- Gives a servo rotor spare metal at its front end, to be removed where the balancing machine shows it.
- Datum: the front face of the rotor core, distances towards the front.
- Shaft: seat 23.04 mm from 1 to 6, then a 26 mm shoulder. The part comes from behind, over the core's own seat of 22.04 mm, which it must not scratch.
- Core and magnets: 40 mm outside. The magnets' ends touch this part, and it must not draw off their flux.
- Slot insulation begins on a 46 mm circle.
- It must stay tight at 4,000 rpm and when 90 K warmer than at assembly.
- One per motor, 2,000 a year.

A steel ring against the magnets' ends would short part of their flux. Aluminium does not, and it drills easily. 6061-T6 is turned from bar, parted off and faced.

Aluminium grows more than the steel shaft, so the fit needs a reserve. The bore is 22.98 mm on a 23.04 mm seat, a grip of 0.06 mm. At 90 K warmer the ring loses about 0.024 mm and stays tight. The same bore clears the 22.04 mm core seat by 0.94 mm on the way there.

The ring fills the 6 mm between shoulder and core, so it also sets where the core stops. Its outside is 40 mm, level with the magnets: the largest radius makes each gram removed count most, and it stays 3 mm inside the slot insulation. Chamfers of 0.5 mm at the bore lead it onto the seat.

The model, in CadQuery:

```python
"""Front balance ring."""

import cadquery as cq

LEAD_IN = 0.5
CORE_D = 34
CORE_GRIP = 0.04
MAGNET_T = 3
ROTOR_D = CORE_D + 2 * MAGNET_T
BALANCE_W, BALANCE_GRIP = 6, 0.06  # aluminium on steel, still tight 90 K warmer
BALANCE_SEAT = 23  # the front ring passes clear over the core's seat

bore = BALANCE_SEAT + CORE_GRIP - BALANCE_GRIP

ring = (
    cq.Workplane("XY")
    .circle(ROTOR_D / 2)
    .circle(bore / 2)
    .extrude(BALANCE_W)
    .edges(cq.selectors.RadiusNthSelector(0))
    .chamfer(LEAD_IN)
    .edges(cq.selectors.RadiusNthSelector(-1))
    .chamfer(0.3)
)

result = ring
```
